A servo steers the front wheels of an indoor robot car through a link with a ball joint, and this arm joins the servo's horn to that ball. Take the shaft axis at the horn's face as datum. The horn is a 20 mm disc with M3 threads 7 mm above and below the axis, and its central screw has a 6.3 mm head that stands on the face. The ball is 9 mm wide and takes an M3 bolt parallel to the shaft. Its centre lies 18 mm above the axis and 7.5 mm behind the face, and the link must be free to swivel there.

The arm swings 32.5° each way under a deck 25.5 mm above the axis. A stalled servo puts up to 120 N sideways into the ball. Yearly need: 3,000.

The ball sits well behind the horn, so its pull twists the arm more than it bends it. A flat plate still copes. I cut it from 1.5 mm 5052-H32 by laser, with no bends.

A clinch nut in the eye takes the bolt. It also fills the gap: 1.5 mm of plate, 1.5 mm of nut and half the ball's width make the 7.5 mm, and the link's end stays off the plate. The nut needs 4.8 mm from its centre to any edge, so the tip is 11 mm wide. From there straight flanks widen to the horn's 20 mm.

Just below the nut the plate is about 13 mm wide. There 120 N at 6.75 mm from its mid-plane gives some 90 MPa of shear, against about 110 at yield. The tip ends 23.5 mm above the shaft, 2 mm under the deck. A 7 mm hole clears the head of the horn's central screw, so the arm comes off without disturbing the horn.

CAD program (build123d, mm):

```python
"""Steering arm. A plate as wide as the horn's disc, whose straight flanks taper to the drag link's eye."""

from math import asin, cos, sin
from build123d import *

T = 1.5
CLEAR = {1.6: 1.8, 2: 2.4, 2.5: 2.9, 3: 3.4, 4: 4.5}  # clearance holes; a tapped hole is drawn at its thread's size
CLINCH_HOLE = 4.2
HORN_PCD = 14
HORN_D = 20
STEER_ARM_TIP = 11
STEER_ARM_L = 18
STEER_ACCESS = 7


def circles(d, places, plane=Plane.XY):
    with BuildSketch(plane) as sketch:
        with Locations(*places):
            Circle(d / 2)
    return sketch.sketch


def pierce(sketch, reach=2 * T):
    """Cuts a sketch through the sheet that it lies on."""
    extrude(sketch, reach, both=True, mode=Mode.SUBTRACT)


def horn_holes():
    r = HORN_PCD / 2
    return [(r, 0), (-r, 0), (0, r), (0, -r)]


flank = asin((HORN_D - STEER_ARM_TIP) / 2 / STEER_ARM_L)
hub, tip = [(d / 2 * cos(flank), y + d / 2 * sin(flank)) for d, y in ((HORN_D, 0), (STEER_ARM_TIP, STEER_ARM_L))]
with BuildPart() as arm:
    with BuildSketch():
        with BuildLine():
            Line(hub, tip)
            ThreePointArc(tip, (0, STEER_ARM_L + STEER_ARM_TIP / 2), (-tip[0], tip[1]))
            Line((-tip[0], tip[1]), (-hub[0], hub[1]))
            ThreePointArc((-hub[0], hub[1]), (0, -HORN_D / 2), hub)
        make_face()
    extrude(amount=T, dir=(0, 0, 1))
    pierce(circles(STEER_ACCESS, [(0, 0)]))
    pierce(circles(CLEAR[3], horn_holes()[2:]))
    pierce(circles(CLINCH_HOLE, [(0, STEER_ARM_L)]))

result = arm.part
```
